An upright rod of 3 x 5 mm spring steel wire locks frames into a wafer cassette and swings on two arms, one at each end, that join it to stub pivots 45 mm away. The pivots are 3 mm stainless dowels, gripped by the arms and turning in the cassette, 4 mm inside its outer face, which no arm may pass when parked; the wire's 5 mm side lies along the arm, from 41.5 to 46.5 mm from the pivot. The lower arm also rises into a notch 2.5 mm deep that holds the latch parked or shut, and a finger presses the assembly down 4.5 mm to free it. Frames push up to 46 N along each arm, which the upper pivot's bearing takes 13 mm below its arm, in a clean room with water washing; 600 a year.

Each arm is a flat link that must be welded to stainless wire and must grip a dowel. It is laser cut from 3.04 mm 304 sheet and tumbled. After welding, the eyes are reamed in line and the assembly is passivated.

The eye is 5.8 mm wide. With its centre 4 mm inside the outer face it stays 1.1 mm within. Its 2.97 mm hole presses onto the 3 mm dowel over the full sheet thickness, with 1.4 mm of metal round it.

From the eye the arm tapers to a 3 mm round tip, level with the wire's far edge at 46.5 mm. The upper arm bends under 46 N × 13 mm: over 3 × 3.04²/6 mm³ that is about 130 MPa.

The sheet is thicker than the 2.5 mm notch, so the arm fills the notch's full depth and still stands 0.5 mm out. The outline is symmetrical, so one part serves top and bottom.

The model, in FreeCAD:

```python
"""Latch arm. Tapers along +y from the pivot's eye to the rod."""

import math

import FreeCAD as App
import Part
from FreeCAD import Vector

PRESS = 0.03
PIN_D = 3
ROD_T = 3
ARM_L, ARM_T, EYE_D = 45, 3.04, 5.8  # the rod passes seated frames with over 0.5 to spare
ARM_TAPER = math.asin((EYE_D - ROD_T) / 2 / ARM_L)

eye_x, eye_y = EYE_D / 2 * math.cos(ARM_TAPER), EYE_D / 2 * math.sin(ARM_TAPER)
tip_x, tip_y = ROD_T / 2 * math.cos(ARM_TAPER), ARM_L + ROD_T / 2 * math.sin(ARM_TAPER)

eye_left, eye_right = Vector(-eye_x, eye_y, 0), Vector(eye_x, eye_y, 0)
tip_left, tip_right = Vector(-tip_x, tip_y, 0), Vector(tip_x, tip_y, 0)

eye = Part.Arc(eye_left, Vector(0, -EYE_D / 2, 0), eye_right)
tip = Part.Arc(tip_right, Vector(0, ARM_L + ROD_T / 2, 0), tip_left)
outline = Part.Wire([
    eye.toShape(),
    Part.LineSegment(eye_right, tip_right).toShape(),
    tip.toShape(),
    Part.LineSegment(tip_left, eye_left).toShape(),
])

arm = Part.Face(outline).extrude(Vector(0, 0, ARM_T))
arm = arm.cut(Part.makeCylinder((PIN_D - PRESS) / 2, ARM_T + 2, Vector(0, 0, -1)))

result = arm
Part.show(result)
```
